A toy drone lands on the tips of four plastic legs, often on hard or polished floors. Each tip needs a part that grips, quietens the landing and saves the leg from wear.

- Seat: a level face 5 mm across on the leg's tip, 3 mm above the floor when the craft stands.
- In the seat: a hole 2.2 mm across and 2 mm deep, opening into a pocket 3.2 mm across and 3.9 mm deep.
- Worst landing: 3.8 N straight up on one tip.
- It is fitted by hand from below, with no tool and no glue, and must not drop off in use.
- Yearly need: 400,000.

Grip and softness call for a rubbery material, and the volume for a mould, so I use injection-moulded TPE.

The pad is 3 mm high and widens from 4.8 mm at the floor to 5.4 mm at the seat, which it covers. Its lower edge is rounded by 1.4 mm, so the leg can meet the floor at an angle without catching. That leaves about 4 mm² flat, and 3.8 N presses it with about 1 MPa.

A stem 2.2 mm across fills the hole. Above it sits a conical barb, 3 mm at its base and 1.8 mm at its tip, 1.5 mm long. The thin end enters first, the soft barb squeezes through and opens in the pocket. Its flat back then holds against the edge.

CAD program (build123d, mm):

```python
"""Foot. Stands on z = 0; the barb is pushed through the leg's tip."""

from build123d import *

FOOT_D = 5.4
FOOT_H = 3
FOOT_STEM_D, FOOT_STEM_L, FOOT_BARB_D, FOOT_BARB_L = 2.2, 2, 3, 1.5
ON_TOP = (Align.CENTER, Align.CENTER, Align.MIN)

with BuildPart() as foot:
    Cone(FOOT_D / 2 - 0.3, FOOT_D / 2, FOOT_H, align=ON_TOP)
    fillet(foot.edges().group_by(Axis.Z)[0], 1.4)
    Cylinder(FOOT_STEM_D / 2, FOOT_H + FOOT_STEM_L, align=ON_TOP)
    with Locations((0, 0, FOOT_H + FOOT_STEM_L)):
        Cone(FOOT_BARB_D / 2, FOOT_STEM_D / 2 - 0.2, FOOT_BARB_L, align=ON_TOP)

result = foot.part
```
